A wheel for a toddler's pull-along train, turning on a fixed-length steel axle.

- The axle is 4 mm thick. Its domed head is 6.1 mm across, 5.7 mm of that flat underneath, and 2.7 mm high.
- Between the head and the washer on the chassis side there are 9.5 mm for the wheel's hub and its end play.
- The outer face stays within 16 mm of the washer, whose outside is 15.8 mm from the vehicle's centre line.
- The chassis reaches 8 mm below the axle's centre and must clear a 5 mm rug edge.
- The coupling's pivot is 24 mm from the axle, and the next vehicle's wheels mirror these. They may not touch before 25 degrees of swing.
- A 90 N outward pull must not drag it over the head.
- 240,000 a year, chewed and dropped.

Rug and coupling squeeze the diameter from both sides. At 30 mm the chassis clears the floor by 7 mm, and neighbouring wheels meet at about 36 degrees. At 35 mm they would meet at about 27, which play would eat up.

The wheel is 12 mm wide. A recess, 7 mm across and 3.2 mm deep, takes the axle's head and leaves an 8.8 mm hub, so the end play is 0.7 mm. The 4.5 mm bore runs 0.5 mm loose on the axle, yet is small enough for the head to hold. At 90 N the head's flat bears on a ring of 9.6 mm², or 9.4 MPa, on end grain, which is mild for maple.

Turning from maple rod suits the number. Tread, recess and bore are cut in one chucking, so the wheel runs true, and it is parted off. Both rims have a 1.5 mm radius for mouths and floors. Clear varnish seals it.

CAD program (CadQuery, mm):

```python
"""Wheel."""

import cadquery as cq

WHEEL_D, WHEEL_W, WHEEL_EDGE_R = 30, 12, 1.5
RECESS_D, RECESS_DEPTH = 7, 3.2
WHEEL_BORE = 4.5

result = (
    cq.Workplane("XY")
    .circle(WHEEL_D / 2)
    .extrude(WHEEL_W)
    .edges("%CIRCLE")
    .fillet(WHEEL_EDGE_R)
    .faces(">Z")
    .workplane(origin=(0, 0, WHEEL_W))
    .cboreHole(WHEEL_BORE, RECESS_D, RECESS_DEPTH)
)
```
